The engine hood of an armoured machine has side openings for the daily checks. Each needs a door that one person opens by hand and that lets cooling air in.

Datum: the opening's centre, x forward.

- Opening 600 x 350 mm, corner radius 40.
- Hinge pins at x = -354. Their leaves are welded on at 130 mm above and below the middle and reach forward to x = -294.
- The eye for the spring bolt stands at x = 343. The bolt's case and knob need 90 mm of door behind the front edge.
- A handle with feet 130 mm apart, near one long edge.
- Air passes a bank of ten armour slats, 450 mm long at 26 mm pitch, welded to the outside and centred on x = -50. The outer two must lie on the plate.
- Splinters may strike it.
- 16 a year.

A door for daily use has to stay light, yet it is part of the armour. Wear steel of 6 mm does both: with its air window cut out, the plate weighs 9 kg. It is a flat laser blank.

At 680 x 430 mm with 20 mm corners it laps the opening by 40 mm all round, so a hit presses it on to the wall. Its front edge stops 3 mm before the bolt's eye.

The air window is 450 x 226 mm. Ten slats span nine pitches, 234 mm, and the window is 8 mm less, so the first and last slats lie on metal. It sits 50 mm toward the hinges. Behind it 65 mm of plate remains, enough for the leaves, which reach 46 mm on to the door. In front of it 165 mm remains for the bolt with its knob.

The part in CadQuery (millimetres):

```python
"""Hood door."""

import cadquery as cq

SLAT_T = 4
SLAT_PITCH = 26
HOOD_SLAT = 450
SLATS = {"Grille": 21, "Door": 10, "Back": 20}
DOOR_SLATS_AT = (-50, 0)
DOOR = (680, 430)
DOOR_T = 6


def window(centre, w, h, r):
    return (
        cq.Workplane("XY")
        .center(*centre)
        .rect(w, h)
        .extrude(DOOR_T / 2, both=True)
        .edges("|Z")
        .fillet(r)
    )


def slat_window(bank, centre, length):
    """The first and the last slat lie on the plate, outside it."""
    return window(centre, length, (SLATS[bank] - 1) * SLAT_PITCH - 2 * SLAT_T, 5)


result = (
    cq.Workplane("XY")
    .box(*DOOR, DOOR_T)
    .edges("|Z")
    .fillet(20)
    .cut(slat_window("Door", DOOR_SLATS_AT, HOOD_SLAT))
)
```
